The battery box of a small outdoor vehicle needs a removable top that keeps out water jets and also serves as a load floor for 200 kg. Taking the box's centre as datum, x across and y along, the opening is 428 × 319 mm. The top rests on eight M6 nut heads at (±84, ±172) and (±226, ±110) mm, 1.5 mm above the frame, with a soft seal squeezed round the opening. Two frame rails, 25.4 mm wide, run under it lengthwise at x = ±84 mm, also 1.5 mm below it. Panel feet stand at x = ±238 mm, and neighbouring covers begin at y = -215 and +190 mm. Sixty a year are wanted.

A flat plate does this without folds: 5052 aluminium, 3.04 mm thick, laser-cut to 474 × 370 mm with 8 mm corners. That covers the seal's whole path, leaves 1 mm beside each panel foot and 5 mm to the rear cover, and lets the lid slide out between the feet.

Spanning the opening alone, it would sag about 6 mm under 200 kg. It does not have to: after 1.5 mm it lands on the two rails. The strip between them spans 143 mm, and at 2,000 N over the opening it bends to about 24 MPa, far below the yield of 190 MPa.

Eight 6.6 mm holes match the nuts. There is no other opening, so water has only the seal and the screws to pass.

The part in FreeCAD (millimetres):

```python
"""Box lid."""

import FreeCAD as App
import Part
from FreeCAD import Vector

T_SHEET = 3.04
TUBE = 25.4
CLEAR = {3: 3.4, 4: 4.5, 5: 5.5, 6: 6.6, 8: 9, 12: 12.2}
TOP_RAIL_X = 84
BOX_L = 370
CROSS_DY = BOX_L / 2 - TUBE / 2
LID_W, LID_SCREW = 474, (226, 110)


def four(x, y, x0=0, y0=0):
    return [(x0 + i * x, y0 + j * y) for j in (-1, 1) for i in (1, -1)]


def drill(shape, places, d, depth):
    """Holes at (x, y), depth to each side of the XY plane."""
    return shape.cut([Part.makeCylinder(d / 2, 2 * depth, Vector(x, y, -depth))
                      for x, y in places])


LID_SCREWS = four(TOP_RAIL_X, CROSS_DY) + four(*LID_SCREW)


def make_box_lid():
    lid = Part.makeBox(LID_W, BOX_L, T_SHEET, Vector(-LID_W / 2, -BOX_L / 2, 0))
    corners = [e for e in lid.Edges if e.BoundBox.ZLength > T_SHEET / 2]
    lid = lid.makeFillet(8, corners)
    return drill(lid, LID_SCREWS, CLEAR[6], 2 * T_SHEET)


result = make_box_lid()
Part.show(result)
```
